- A microscope stage is moved 30 mm fore and aft by a pinion that travels with it. This part is the fixed rack that the pinion climbs along.
- Datum: the optical axis, and the underside of the fixed plate that carries the rack.
- The plate's near edge runs fore and aft, 37 mm from the axis. Its underside is flat there.
- Pinion: 18 teeth, module 0.5, 20 degrees, upright. Its centre is 51 mm to the near side and travels from 8.5 to 38.5 mm behind the axis. Its teeth lie 0.1 to 3.4 mm below the plate.
- The pinion's housing moves with it; its floor is 3.9 mm below the plate and reaches inward to 42 mm from the axis.
- Load: a hard twist of 0.57 N m on the knob gives 570 / 4.5 = 127 N along the teeth.
- Wiped with ethanol, 5 to 40 °C.
- 4,000 a year.

The pinion runs 14 mm outside the plate's edge, so the rack has to bridge that gap within 3.9 mm of height. It is a flat brass bar lying under the plate, with teeth along its outer edge.

- **Section 17 x 3 mm.** The width reaches from the pinion to 7 mm inside the plate's edge, where two M3 screws hold it. The thickness leaves 0.9 mm above the moving floor.
- **Teeth.** 30 gaps of module 0.5 are milled with a rack cutter. They start 3.9 mm beyond the front end of the pinion's travel; the pinion's tip circle reaches 3 mm, so it never runs off.
- **Strength.** If one tooth takes all 127 N at its tip, the root sees 127 x 1.125 / (2.9 x 1.2² / 6) = 205 MPa, which hard-drawn C360 bar withstands.
- **Screws 38 mm apart.** The load acts 13 mm outside their line and adds 127 x 13 / 38 = 43 N sideways on each.
- **Nickel plating** keeps the exposed brass from tarnishing.

The model, in FreeCAD:

```python
"""Y rack.

The origin is on the teeth's pitch line at half the bar's thickness: 46.5 mm to the near side of the optical axis,
30.5 mm behind it and 1.5 mm below the plate's underside. +x points to the near side, +y down and +z to the rear.
"""

from math import pi, radians, tan

import FreeCAD as App
import Part
from FreeCAD import Vector

NEAR = Vector(0, -1, 0)  # on the microscope this points up, at the plate


def slope(angle):
    return tan(radians(angle))


def drilled(at, along, d, depth):
    return Part.makeCylinder(d / 2, depth + 0.5, at - along * 0.5, along)


RACK_M = 0.5
RACK_PITCH = pi * RACK_M
Y_RACK = dict(depth=17, width=3, ends=(-28, 22), gaps=(-16.5, 12.5), holes=[drilled(Vector(-13, 1.5, z), NEAR, 3.4, 4) for z in (-22, 16)])


def rack(depth, width, ends, gaps, holes):
    half = lambda x: RACK_PITCH / 4 + 0.02 + x * slope(20)
    root = -1.25 * RACK_M
    teeth = [(x, (gaps[0] + k) * RACK_PITCH + side * half(x)) for k in range(round(gaps[1] - gaps[0]) + 1) for side, x in ((-1, RACK_M), (-1, root), (1, root), (1, RACK_M))]
    points = [(RACK_M - depth, ends[0]), (RACK_M, ends[0]), *teeth, (RACK_M, ends[1]), (RACK_M - depth, ends[1])]
    outline = Part.makePolygon([Vector(x, -width / 2, z) for x, z in [*points, points[0]]])
    bar = Part.Face(outline).extrude(Vector(0, width, 0))
    return bar.cut(holes)


result = rack(**Y_RACK)
Part.show(result)
```
